Design the last gear of the axis that rolls a robot's forearm. It sits on the rear end of the forearm tube, in oil.

Places run forward from the tube's end face.
- Tube: aluminium, 90.04 mm outside, with eight M8 threads on a 72 mm circle in its end.
- From +8 a 2 mm ground shim, 100 mm across, leads to the inner ring of the tube's bearing. The gear presses on that shim.
- Driving pinion: 12 teeth, module 2, 20°, profile shift +0.4, from −26 to +6, its axis 108 mm away. The ratio is 8:1 and the backlash 0.2 mm.
- A bearing 52 mm across must pass through the middle at assembly.
- Another wheel, 179 mm across, turns behind −37.5. The housing wall is at +10.
- Torque: 160 N·m rated, 400 N·m peak, at up to 42 rpm.
- Yearly need: 1,500.

Eight to one on 12 teeth makes 96, and a shift of −0.4 keeps the 108 mm centres. At 400 N·m the teeth carry 400 / 0.096 = 4.2 kN. On a face of 28 mm that gives a contact stress of about 1,250 MPa against the small pinion, so the steel is case-hardened. The teeth are hobbed, and 0.1 mm thinner than full for half of the backlash.

A 14 mm web bears on the tube's end. Eight M8 screws at 20 kN hold 8 × 20,000 × 0.12 × 0.036 = 690 N·m by friction. Their 8 mm heads lie in a recess 10 mm deep, clear of the wheel behind.

A collar reaches 8 mm over the tube to press on the shim. Its bore is ground to 90.05 mm, so that it centres the teeth. The web's 53 mm hole lets the bearing through.

CAD program (FreeCAD, mm):

```python
"""Roll wheel. Its axis is z, which runs forward; the tube's end face is at z = 212."""

import math
import FreeCAD as App
import Part
from FreeCAD import Vector


def polar(radius, angle, z=0):
    return Vector(radius * math.cos(math.radians(angle)), radius * math.sin(math.radians(angle)), z)


def circle_of(count, diameter, start=0, z=0):
    return [polar(diameter / 2, start + 360 * k / count, z) for k in range(count)]


LEAD = 0.5  # lead-in chamfer
SHIM = 2  # ground to suit at assembly
ROLL_PLAY = 0.2
CLEAR = {3: 3.4, 4: 4.5, 5: 5.5, 6: 6.6, 8: 9, 10: 11, 12: 13.5}
TUBE_BEARING_OUTSIDE = 52
MODULE, TEETH, SHIFT, ANGLE = 2, 96, -0.4, 20
PLAY = ROLL_PLAY / 2  # what each tooth is thinned by
CASE_FLOOR = 222
ROLL_TEETH = (188, 216)
TUBE_END = 212
ROLL_WEB = 198
ROLL_SCREWS = circle_of(8, 72, 22.5, ROLL_WEB)

tip = MODULE * (TEETH + 2 + 2 * SHIFT) / 2
root = tip - 2.25 * MODULE


def half_gap(radius):
    """Half the angle of the gap between two involute teeth at a radius, in degrees."""
    pitch_r, angle = MODULE * TEETH / 2, math.radians(ANGLE)

    def involute(a):
        return math.tan(a) - a

    tooth = MODULE * (math.pi / 2 + 2 * SHIFT * math.tan(angle)) - PLAY
    at_radius = math.acos(min(1, pitch_r * math.cos(angle) / radius))
    return math.degrees(math.pi / TEETH - tooth / 2 / pitch_r - involute(angle) + involute(at_radius))


def spur_teeth(start, end):
    """Toothed ring with square tips; the first gap lies on +x."""
    middle = 0.6 * root + 0.4 * tip

    def point(r, side, gap):
        return polar(r, 360 * gap / TEETH + side * half_gap(r), start)

    edges = []
    for k in range(TEETH):
        edges += [
            Part.Arc(point(tip, -1, k), point(middle, -1, k), point(root, -1, k)).toShape(),
            Part.LineSegment(point(root, -1, k), point(root, 1, k)).toShape(),
            Part.Arc(point(root, 1, k), point(middle, 1, k), point(tip, 1, k)).toShape(),
            Part.LineSegment(point(tip, 1, k), point(tip, -1, k + 1)).toShape(),
        ]
    teeth = Part.Face(Part.Wire(edges)).extrude(Vector(0, 0, end - start))
    return teeth.cut(Part.makeCylinder(root - 1, end - start, Vector(0, 0, start)))


# Half section (radius, place) of the turned blank, with a lead-in on each square outside corner
back, front = ROLL_TEETH
face = CASE_FLOOR - SHIM
rim = root - 0.5  # runs into the toothed ring
hub = 100 / 2
recess = 160 / 2
bore = (TUBE_BEARING_OUTSIDE + 1) / 2
seat = 90.05 / 2
ROLL_WHEEL_BLANK = [
    (rim, back),
    (rim, front),
    (hub, front),
    (hub, face - LEAD),
    (hub - LEAD, face),
    (seat + LEAD, face),
    (seat, face - LEAD),
    (seat, TUBE_END),
    (bore + LEAD, TUBE_END),
    (bore, TUBE_END - LEAD),
    (bore, ROLL_WEB + LEAD),
    (bore + LEAD, ROLL_WEB),
    (recess, ROLL_WEB),
    (recess, back + LEAD),
    (recess + LEAD, back),
]

points = [Vector(r, 0, z) for r, z in ROLL_WHEEL_BLANK]
section = Part.Face(Part.makePolygon(points + points[:1]))
wheel = section.revolve(Vector(0, 0, 0), Vector(0, 0, 1), 360)
wheel = wheel.fuse(spur_teeth(*ROLL_TEETH))
wheel = wheel.cut([Part.makeCylinder(CLEAR[8] / 2, TUBE_END - ROLL_WEB, spot) for spot in ROLL_SCREWS])

result = wheel.removeSplitter()
Part.show(result)
```
